- Joins the end of a cross shaft to the pin on which a robot's rod swings. It moves with the arm, so it should be light.
- Datum: where pin axis and shaft axis cross, at a right angle.
- Shaft end: 7.96 in diameter, 6.4 long, its shoulder 11 from the datum. A 2 mm spring pin, 12 long, secures it 3.2 from that shoulder, parallel to the rod's pin.
- Rod's pin: a countersunk M5 x 25 screw with an 11.2 head. On the far side it clamps a sleeve with a 12 mm flange, 6 from the datum.
- The rod lies outside that flange, its middle 10 from the shaft's axis, and swings ±50°.
- Load: 50 N along the rod.
- 120 a year.

The rod swings across the block's face, so that face has to be flat and free of anything that stands out. I bore and part off 19.05 mm round 6061 bar at 20 mm, then mill two flats 12 mm apart. Each flat is 14.8 mm wide, enough for the sleeve's 12 mm flange on one side and the sunk screw head on the other.

The shaft's bore is 8 mm by 6.7 mm deep. It leaves 0.3 mm behind the shaft and stops 0.5 mm short of the screw's countersink, so it can't go much deeper. The short fit is bonded, and the 2 mm pin takes over if the bond fails. Its hole runs from flat to flat, so a 12 mm pin ends flush.

The load is small. Aluminium serves, and keeps weight off the moving ends.

The model, in CadQuery:

```python
"""Pivot block. The cross shaft lies along z and the rod's pin along y."""

import cadquery as cq

EDGE = 0.5  # broken edges and lead-ins
SHAFT_END = (8, 6.4)
BLOCK_D = 19.05
BLOCK_FLATS = 12
BLOCK_INNER = 11  # from its pin to each end
BLOCK_OUTER = 9
BLOCK_BORE_DEPTH = 6.7
BLOCK_PIN_AT = 3.2  # from its inner end
SPRING_PIN_D = 2
PIVOT_HOLE = 5.1
PIVOT_HEAD = 11.2  # ISO 10642

block = (
    cq.Workplane("XY", origin=(0, 0, -BLOCK_INNER))
    .circle(BLOCK_D / 2)
    .extrude(BLOCK_INNER + BLOCK_OUTER)
    .edges("%CIRCLE")
    .chamfer(EDGE)
    .faces("<Z")
    .workplane(origin=(0, 0, 0))
    .hole(SHAFT_END[0], BLOCK_BORE_DEPTH)
    .faces("<Z")
    .edges(cq.selectors.RadiusNthSelector(0))
    .chamfer(0.4)
    .intersect(cq.Workplane("XY").box(BLOCK_D, BLOCK_FLATS, 4 * BLOCK_INNER))
)

block = (
    block.copyWorkplane(cq.Workplane("XZ", origin=(0, -BLOCK_FLATS / 2, 0)))
    .pushPoints([(0, 0)])
    .cskHole(PIVOT_HOLE, PIVOT_HEAD, 90)
    .pushPoints([(0, BLOCK_PIN_AT - BLOCK_INNER)])
    .hole(SPRING_PIN_D)
)

result = block
```
